At the lower end of a robot's upper arm, a hollow shaft turns 180 degrees and carries the forearm. This part holds its bearings. Datum: arm axis and the part's upper face; x points to the drive pinion, z down the arm, and angles run from x toward y.
- Two bearings 45 x 58 x 7, their outer faces 22 mm apart; the shaft's shoulder and the rim of the forearm's fork clamp their inner rings on an 8 mm spacer.
- Arm plates end on the upper face, with M4 threads at x ±7, y -43 and +37.
- A motor carrier hangs above on four M4 screws at x ±34, y ±24.
- The pinion shaft, 6 mm, ends 8 mm below the upper face at x 36 and needs support there: 245 N.
- A tube of 101 mm bore slides over the part and is fixed to it; its weld bead stands up to 1 mm inward at 259 degrees.
- A buffered stop pin, 8 mm across, reaches 6 mm in from below at radius 37, sweeping from 65 to 245 degrees; it must be stopped 4 degrees past each end.
- Bending from the forearm: 47 N m.

Two bearing seats that must share one axis call for turning, so this is a 6061 ring, 100.6 mm across and 22 mm long. Seats of 57.99 mm are cut from both ends against an 8 mm land. The bearing centres are 15 mm apart, so 47 N m loads each with 47 / 0.015 = 3.1 kN.

The rest is milled and drilled. The stop groove is 9 mm wide and 6.5 mm deep, and leaves 3.5 mm of wall to the bearing seat. Two of the plate screws lie in the groove's path, so all four heads are sunk 14 mm; their tops stay 3.5 mm below the groove's floor. A reamed 8 mm hole takes a bush for the pinion shaft and fixes the gear centres at 36 mm. A flute 1.2 mm deep clears the weld bead. Twelve radial M3 threads in two rows hold the tube.

The part in CadQuery (millimetres):

```python
"""Twist housing. z runs down the arm from the shoulder: the upper face lies at z = 212, the lower at 234, and UP points down the arm."""

import math
import cadquery as cq

TWIST_RANGE = (-90, 90)
TUBE_D = 104
TUBE_T = 1.52
TUBE_BORE = TUBE_D - 2 * TUBE_T
END_SCREW_Z = (216.5, 229.5)
END_ANGLES = range(30, 360, 60)
TIGHT = 0.01                           # interference of a bearing on its shaft (k6) and in its housing (N7); a shoulder locates each
PITCH = {2.5: 0.45, 3: 0.5, 4: 0.7, 5: 0.8, 6: 1.0, 8: 1.25}
CLEAR = {2.5: 2.9, 3: 3.4, 4: 4.5, 5: 5.5, 6: 6.6}
COUNTERBORE = {3: 6.0, 4: 8.0}
UP = (0, 0, 1)


def polar(r, angle, z=0):
    return (r * math.cos(math.radians(angle)), r * math.sin(math.radians(angle)), z)


def corners(x, y, z):
    return [(sx * x, sy * y, z) for sx in (1, -1) for sy in (1, -1)]


def bearing_seat(bearing):
    return bearing[1] - TIGHT


def tap_drill(d):
    return round(d - PITCH[d] + 0.001, 1 if d > 3 else 2)


def tapped_hole(d, at, way, depth):
    """Blind thread with the drilled core and its conical tip below it."""
    core = tap_drill(d)
    drilled = depth + 3 * PITCH[d]
    tool = (
        cq.Workplane("XZ")
        .polyline([(0, -0.01), (d / 2, -0.01), (d / 2, depth), (core / 2, depth),
                   (core / 2, drilled), (0, drilled + 0.3 * core)])
        .close()
        .revolve(360, (0, 0, 0), (0, 1, 0))
    )
    return tool.val().moved(cq.Plane(origin=at, normal=way).location)


IDLER_Z = 68
DRIVE_MID = 35                         # the arm's axis lies this far along the shoulder's drive
PLATE_T = 8
DRIVE_PLATE_Z = -47
IDLER_PLATE_Z = IDLER_Z - DRIVE_MID
PLATE_SCREW_X = 7
TWIST_Z, TWIST_END, TWIST_BEARING = 212, 234, (45, 58, 7)
SPIGOT_D = TUBE_BORE - 0.36            # what the tube slides over
GEAR_MODULE = 1
WHEEL_TEETH = 48
PINION_TEETH = 24
GEAR_CENTRES = GEAR_MODULE * (WHEEL_TEETH + PINION_TEETH) / 2
POSTS = (34, 24)
PINION_BUSH_SEAT = 8
STOP_R = 37
STOP_ANGLE = 65
STOP_GROOVE_W = 9
STOP_DEEP = 6.5
STOP_GROOVE = (STOP_ANGLE - 3, STOP_ANGLE + TWIST_RANGE[1] - TWIST_RANGE[0] + 3)
SEAM, SEAM_FLUTE_D, SEAM_ROOM = 259, 14, 1.2
SEAM_FLUTE = polar(SPIGOT_D / 2 - SEAM_ROOM + SEAM_FLUTE_D / 2, SEAM, TWIST_Z)
SEAT_R = bearing_seat(TWIST_BEARING) / 2
TWIST_HOUSING = [(SEAT_R, TWIST_Z), (SPIGOT_D / 2, TWIST_Z), (SPIGOT_D / 2, TWIST_END), (SEAT_R, TWIST_END),
                 (SEAT_R, TWIST_END - TWIST_BEARING[2]), (54 / 2, TWIST_END - TWIST_BEARING[2]),
                 (54 / 2, TWIST_Z + TWIST_BEARING[2]), (SEAT_R, TWIST_Z + TWIST_BEARING[2])]
PLATE_ENDS = [(x, y + PLATE_T / 2) for x in (PLATE_SCREW_X, -PLATE_SCREW_X) for y in (DRIVE_PLATE_Z, IDLER_PLATE_Z)]

# turned body
housing = (
    cq.Workplane("XZ")
    .polyline(TWIST_HOUSING)
    .close()
    .revolve(360, (0, 0, 0), (0, 1, 0))
    .faces("<Z").edges().chamfer(0.5)
    .faces(">Z").edges(cq.selectors.RadiusNthSelector(0)).chamfer(0.5)
    .faces(">Z").edges(cq.selectors.RadiusNthSelector(-1)).chamfer(1)
)

# groove of the twist stop
start, end = STOP_GROOVE
middle = (start + end) / 2
outer, inner = STOP_R + STOP_GROOVE_W / 2, STOP_R - STOP_GROOVE_W / 2
stop_groove = (
    cq.Workplane("XY", origin=(0, 0, TWIST_END))
    .moveTo(*polar(outer, start)[:2])
    .threePointArc(polar(outer, middle)[:2], polar(outer, end)[:2])
    .tangentArcPoint(polar(inner, end)[:2], relative=False)
    .threePointArc(polar(inner, middle)[:2], polar(inner, start)[:2])
    .tangentArcPoint(polar(outer, start)[:2], relative=False)
    .close()
    .extrude(-STOP_DEEP)
)
housing = housing.cut(stop_groove)

# flute for the tube's seam
seam_flute = cq.Workplane("XY", origin=SEAM_FLUTE).circle(SEAM_FLUTE_D / 2).extrude(TWIST_END - TWIST_Z)
housing = housing.cut(seam_flute)

# plate screws and pinion bush
housing = (
    housing.copyWorkplane(cq.Workplane("XY", origin=(0, 0, TWIST_END)))
    .pushPoints(PLATE_ENDS)
    .cboreHole(CLEAR[4], COUNTERBORE[4], 14)
    .pushPoints([(GEAR_CENTRES, 0)])
    .hole(PINION_BUSH_SEAT)
)

# threads for the posts and the tube's end screws
for post in corners(*POSTS, TWIST_Z):
    housing = housing.cut(cq.Workplane(obj=tapped_hole(4, post, UP, 9)))
for z in END_SCREW_Z:
    for angle in END_ANGLES:
        screw = tapped_hole(3, polar(SPIGOT_D / 2, angle, z), polar(-1, angle), 5.5)
        housing = housing.cut(cq.Workplane(obj=screw))

result = housing
```
